Between a motor's front ball bearing and its rotor core, something on the 5 mm shaft must hold the bearing's inner ring in place against 15 N of preload and hammer vibration. Taking the bearing's rear face as zero, the core begins at 8.2 mm, but its height varies by part of a 0.5 mm sheet and must not disturb the bearing's position; from 1.2 mm on, a plastic neck with a 7.2 mm bore turns with the shaft around this space. The inner ring is 7.6 mm across, and the shield beside it must not be touched; 200,000 motors a year need one each.

The core's front face is too uncertain to locate a bearing, so this ring grips the shaft by itself. It is pressed on to a gauge and leaves a nominal 0.5 mm to the core, which absorbs the scatter in stack height. That makes it 7.7 mm long.

The bore is 4.98 mm, 0.02 mm tight on the shaft, and the long seat helps it stay square. The 7 mm outside passes into the plastic neck and bears on the inner ring alone, 0.3 mm inside the ring's edge.

Free-cutting brass C360 turns quickly from bar and does not score the ground shaft as it is pressed along. Chamfers of 0.2 mm at all edges start the press and keep burrs off the bearing.

The model, in OpenSCAD:

```openscad
// Spacer.

$fn = 96;

WALL = 2.5;
BOSS_H = 4.7;
BEARING_W = 4;
BEARING_Z = WALL - BOSS_H;
PRESS_D = 4.98;
SLEEVE_D = 7;
BREAK = 0.2;
CORE_Z = 10;
STACK_PLAY = 0.5; // stacked to height within a sheet and set by its rear face, the core stays clear of the spacer
SPACER_Z = BEARING_Z + BEARING_W;
SPACER_L = CORE_Z - STACK_PLAY - SPACER_Z;
outer = SLEEVE_D;
bore = PRESS_D;
length = SPACER_L;
edge = BREAK;

module ring() {
    rotate_extrude()
        polygon([
            [bore / 2 + edge, 0],
            [outer / 2 - edge, 0],
            [outer / 2, edge],
            [outer / 2, length - edge],
            [outer / 2 - edge, length],
            [bore / 2 + edge, length],
            [bore / 2, length - edge],
            [bore / 2, edge]
        ]);
}

ring();
```
